- Holds a boat's steering servo upright on a flat plate at the stern.
- Datum: the servo's output axis, on the plate; x runs towards the servo's lead.
- Servo case: 40.4 × 20 mm, its middle at x = −10.1. It reaches 26.7 mm below its ears. The ears have four holes on 49.5 × 10 mm.
- The lead leaves the case's end at +x, about 4 mm above the case's bottom, with a moulded strain relief that can't be threaded through a closed hole.
- The plate has holes for two 3.5 mm screws from below, at (−35.6, −9) and (15.4, 9); they stand 8 mm proud.
- A tiller turns about an upright axis at x = −57; stay 16 mm away from it.
- Worst load: 94 N along x, 47.6 mm above the plate.
- Outdoors, splash and sun. 10 a year.

The lead decides the shape. A closed box would trap its strain relief, so one long side stays open and the servo slides in sideways. A 9 mm high slot at the lead's end lets the cable out.

That leaves two end blocks joined by a 3.6 mm back wall. I sinter it in PA12: one piece, no supports and no tooling for ten a year.

The pocket is 41.2 mm long, and the body 27.5 mm high, so the case hangs 0.8 mm clear of the plate and rests on its ears. Each end block is 9.9 mm thick, enough for the 2.7 mm pilots that the servo's screws cut their threads in.

The plate's two screws sit on a diagonal, 51 mm apart along x, and the one at the lead's end clears the slot. The stalled servo's 94 N × 47.6 mm pulls one of them with about 80 N. At 61 mm long, the housing ends 16.4 mm from the tiller's axis.

CAD program (FreeCAD, mm):

```python
"""Servo housing. Open toward -y, which is aft on the boat: the servo slides in sideways with its lead and strain relief."""

import FreeCAD as App
import Part
from FreeCAD import Vector

SIDES = (-1, 1)  # the two ways along x or y
TAPPING_PILOT = 2.7

SERVO_L = 40.4
SERVO_W = 20
SERVO_AXIS = 10.1
SERVO_MID = SERVO_AXIS - SERVO_L / 2
SERVO_HOLES = [(SERVO_MID + s * 49.5 / 2, t * 5) for s in SIDES for t in SIDES]
SERVO_WINDOW = (SERVO_L + 0.8, SERVO_W + 0.8)
HOUSING_H = 27.5
HOUSING_L = 61
HOUSING_W = 28
HOUSING_SCREWS = [(SERVO_MID + s * 25.5, s * 9) for s in SIDES]

housing = Part.makeBox(HOUSING_L, HOUSING_W, HOUSING_H, Vector(SERVO_MID - HOUSING_L / 2, -HOUSING_W / 2, 0))
housing = housing.makeFillet(2, [e for e in housing.Edges if e.BoundBox.ZLength > HOUSING_H / 2])

window = Part.makeBox(
    SERVO_WINDOW[0],
    HOUSING_W,
    HOUSING_H,
    Vector(SERVO_MID - SERVO_WINDOW[0] / 2, SERVO_WINDOW[1] / 2 - HOUSING_W, 0),
)
housing = housing.cut(window)

# way out for the lead
lead = Part.makeBox(HOUSING_L / 2, HOUSING_W, 9, Vector(SERVO_AXIS - HOUSING_L / 4, 4 - HOUSING_W, 0))
housing = housing.cut(lead)

for x, y in SERVO_HOLES:
    housing = housing.cut(Part.makeCylinder(TAPPING_PILOT / 2, 12, Vector(x, y, HOUSING_H - 12)))
for x, y in HOUSING_SCREWS:
    housing = housing.cut(Part.makeCylinder(TAPPING_PILOT / 2, 11, Vector(x, y, 0)))

result = housing.removeSplitter()
Part.show(result)
```
